The battery of a mobile robot slides out through its rear skirt. This door closes that opening and carries the insulated charging contacts that a dock presses on.
- Datum: the opening's centre. The opening is 216 wide and 130 high, in 1.5 mm sheet.
- M4 threads in the skirt at (±120, ±48).
- An insulating plate, 204 × 90, lies on the outside, with M4 fixings at (±92, ±34).
- The contacts' live fixings come through that plate at (±55, ±18). They are 15 mm across at the back and carry 55 V; keep 5 mm of air to any metal.
- The dock pushes with 100 N.
- Opened often by technicians with a hex key.
- 120 needed yearly.

A flat plate is enough, so it is laser cut from 2 mm DC01 and powder coated, with no bends.

At 260 × 144 it laps the opening by 22 mm at the sides and 7 at top and bottom, and the dock's push goes straight into the skirt's edge. The corners have a 6 mm radius.

The live fixings need room. Four separate holes would leave narrow webs between them, so one window of 150 × 62 clears all four: 12.5 mm of air at the sides and 5.5 above and below. Around it a frame at least 41 mm wide remains, which holds the insulating plate on all four edges.

All eight screw holes are 4.5 mm, four for the skirt and four for the plate.

The part in build123d (millimetres):

```python
"""Battery door."""

from types import SimpleNamespace as Sizes
from build123d import *

CLEAR = {2.5: 2.9, 3: 3.4, 4: 4.5, 5: 5.5, 6: 6.6, 8: 9, 10: 11, 12: 13.5}
DOOR = Sizes(z=103, opening=(216, 130), size=(260, 144), t=2, screws=[(x, z) for x in (-120, 120) for z in (-48, 48)], window=(150, 62))
INSULATOR = Sizes(size=(204, 90), t=6, screws=[(x, z) for x in (-92, 92) for z in (-34, 34)])


def drill(places, d, top, depth, at=Location()):
    """Holes down from the level top."""
    with Locations(*[at * Pos(x, y, top) for x, y in places]):
        Cylinder(d / 2, depth, align=(Align.CENTER, Align.CENTER, Align.MAX), mode=Mode.SUBTRACT)


def block(size, z=0, at=(0, 0), r=0, mode=Mode.ADD):
    """A box standing on the level z, with upright edges of radius r."""
    with BuildSketch(Plane.XY.offset(z)) as sketch:
        with Locations(at):
            RectangleRounded(size[0], size[1], r) if r else Rectangle(size[0], size[1])
    extrude(sketch.sketch, amount=size[2], mode=mode)


with BuildPart() as door:
    block((*DOOR.size, DOOR.t), r=6)
    block((*DOOR.window, DOOR.t), r=5, mode=Mode.SUBTRACT)
    drill(DOOR.screws + INSULATOR.screws, CLEAR[4], DOOR.t, DOOR.t)

result = door.part
```
